This part is the window of a googly eye on a toy for five-year-olds. The eye's back is a white dish with a flat floor, 19.2 mm across inside a rim 0.9 mm high. A black disc, 12.5 mm across and 0.5 mm thick, lies loose on that floor. It must slide about visibly when the toy moves, must never turn over, and must never get out.

The window closes the dish for good and has to stay clear. It carries no steady load, but it is on the front of the head and will meet the floor when the 320 g toy falls 1 m. There should be no edge that a finger can catch or lift. Plan for 100,000 a year.

A fall onto the face rules out brittle clear plastics, so the dome is polycarbonate, injection moulded in a polished mould.

It is 19.0 mm across, which leaves 0.1 mm all round in the dish for glue. A straight skirt 1.2 mm high stands in the 0.9 mm rim. The rim hides the glue line and the gate mark, and covers the lower edge from fingers.

Above the skirt the surface is one arc up to 7 mm. It has no corner to catch, and it spreads a blow better than a flat window.

The wall is 1.2 mm at the crown and in the skirt, and thins to 1.05 mm where the arc comes down to the skirt. Inside, the skirt leaves a floor 16.6 mm across, so the disc can slide 2 mm either way from the middle. The room is 5.8 mm high, less than half the disc's diameter, so the disc can tilt but never stand up and turn over. The open side faces the core, and the part has no undercut.

The model, in FreeCAD:

```python
"""Eye dome."""

import FreeCAD as App
import Part
from FreeCAD import Vector

EYE_D = 21.0
EYE_RIM = 0.9
DOME_D, DOME_HIGH, DOME_WALL = EYE_D - 2 * EYE_RIM - 0.2, 7.0, 1.2
DOME_SKIRT = 1.2


def dome_body(inset):
    r, top = DOME_D / 2 - inset, DOME_HIGH - inset
    rise = top - DOME_SKIRT
    ball_r = (r * r + rise * rise) / (2 * rise)
    ball = Part.makeSphere(ball_r, Vector(0, 0, top - ball_r))
    return Part.makeCylinder(r, 2 * top).common(ball)


dome = dome_body(0).cut(dome_body(DOME_WALL))

result = dome.removeSplitter()
Part.show(result)
```
